Two copies of this part, one turned half a turn about the long axis, slide on from the sides and close top, floor and both sides of an RF generator; that makes 1,000 a year. With y from the unit's front face, z from mid-height and x from the middle towards the side closed, the front panel ends at y 6 and the rear panel at y 525; frame and rear panel measure 213 x 127 mm outside, their flanges end at y 43 and start at y 509, and the unit offers M3 threads on top at x -68, 7 and 82, y 36 and 516, and M4 threads at the side at (y 245, z 0) and (y 516, z ±36). The bay is 225 mm wide and 133.35 mm high with other units above, below and beside it, two side rails carry 25 kg, or 123 N each, and the seams must hold back RF.

Each cover is a top, one side and a short lip in 1.5 mm galvanised steel, so a single part number closes all four faces. Laser and brake make it without press tools. It has no vents, as neighbouring units would block them.

The case measures 216 x 130 mm. M3 pan heads above and below would make 130 + 2 x 2.4 = 134.8 mm, too high for the bay, so the 11 screws on top are countersunk. Their small 5 mm heads leave 0.7 mm of straight hole in the sheet. At the sides M4 pan heads fit: 216 + 2 x 3.1 = 222.2 mm.

Tabs on the lip step in by one sheet thickness and pass under the other cover, so the outside stays level. They carry five press-in M3 nuts for the seam and lie between the end flanges, which occupy the same level. The seams stay free of paint, so that zinc touches zinc and conducts.

Even if one M4 side screw carried a rail's whole 123 N, the edge of its hole would see only 123 / (4 x 1.5) = 20.5 MPa.

The part in build123d (millimetres):

```python
"""Cover. Top, one side and a lip; the second copy lies half a turn round."""

from math import radians, tan
from build123d import *

WIDTH, HEIGHT, DEPTH, SHEET = 216, 130, 525, 1.5
SIDE, TOP = WIDTH / 2, HEIGHT / 2
SEAM, SEAM_GAP, JOGGLE = 93, 6.5, 15
TABS, TAB_EDGE = ((50, 430), (476, 505)), 72
SEAM_ROW = [(-79, y) for y in (75, 175, 275, 375, 488)]
FRONT_ROW_Y, REAR_ROW_Y = 36, 516
FRONT_ROW, REAR_ROW = ([(x, y) for x in (-68, 7, 82)] for y in (FRONT_ROW_Y, REAR_ROW_Y))
MID_SCREW, CORNER_SCREWS = [(245, 0)], [(REAR_ROW_Y, -36), (REAR_ROW_Y, 36)]  # right side and floor repeat left side and top
CLEAR = {3: 3.4, 4: 4.5, 5: 5.5}
CLINCH = {3: 4.2, 4: 5.4}
FLUSH_HEAD = 5  # small-head M3, whose countersink leaves half the sheet
PANEL_T = 3
EAR_T = 3
FRAME_Y = PANEL_T + EAR_T
UP = (0, 0, 0)
RIGHT = (0, 90, 0)
ON = (Align.CENTER, Align.CENTER, Align.MIN)
CUT = Mode.SUBTRACT


def level(points, z=0, way=UP):
    return [Location((x, y, z), way) for x, y in points]


def holes(places, d, depth=4):
    with Locations(*places):
        Hole(d / 2, depth)


def block(size, *places, mode=Mode.ADD):
    with Locations(*places or [Pos()]):
        Box(*size, align=ON, mode=mode)


def folded(plane, points, t, width):
    """A strip of sheet along its middle line, bent to an inside radius of one thickness."""
    with BuildSketch(plane) as section:
        with BuildLine():
            FilletPolyline(*points, radius=1.5 * t)
        trace(line_width=t)
    extrude(section.sketch, width / 2, both=True)


def across(y0, y1):
    return Plane.XZ.offset(-(y0 + y1) / 2)


x, z, knee, front = SIDE - SHEET / 2, TOP - SHEET / 2, SEAM - 0.5, FRAME_Y + 0.2
with BuildPart() as cover:
    folded(across(front, DEPTH), [(-SEAM + 0.6, z), (x, z), (x, -z), (SEAM, -z)], SHEET, DEPTH - front)
    for y0, y1 in TABS:
        joggle = [(SEAM, -z), (knee, -z), (knee - SHEET / tan(radians(JOGGLE)), SHEET - z), (TAB_EDGE, SHEET - z)]
        folded(across(y0, y1), joggle, SHEET, y1 - y0)
        block((2 * SEAM_GAP, y1 - y0 + 1, SHEET), (-SEAM, (y0 + y1) / 2, TOP - SHEET), mode=CUT)
    with Locations(*level(SEAM_ROW + FRONT_ROW + REAR_ROW, TOP)):
        CounterSinkHole(CLEAR[3] / 2, FLUSH_HEAD / 2, SHEET, 90)
    holes(level([(-u, v) for u, v in SEAM_ROW], -TOP), CLINCH[3])
    holes([Location((SIDE, *p), RIGHT) for p in MID_SCREW + CORNER_SCREWS], CLEAR[4])

result = cover.part
```
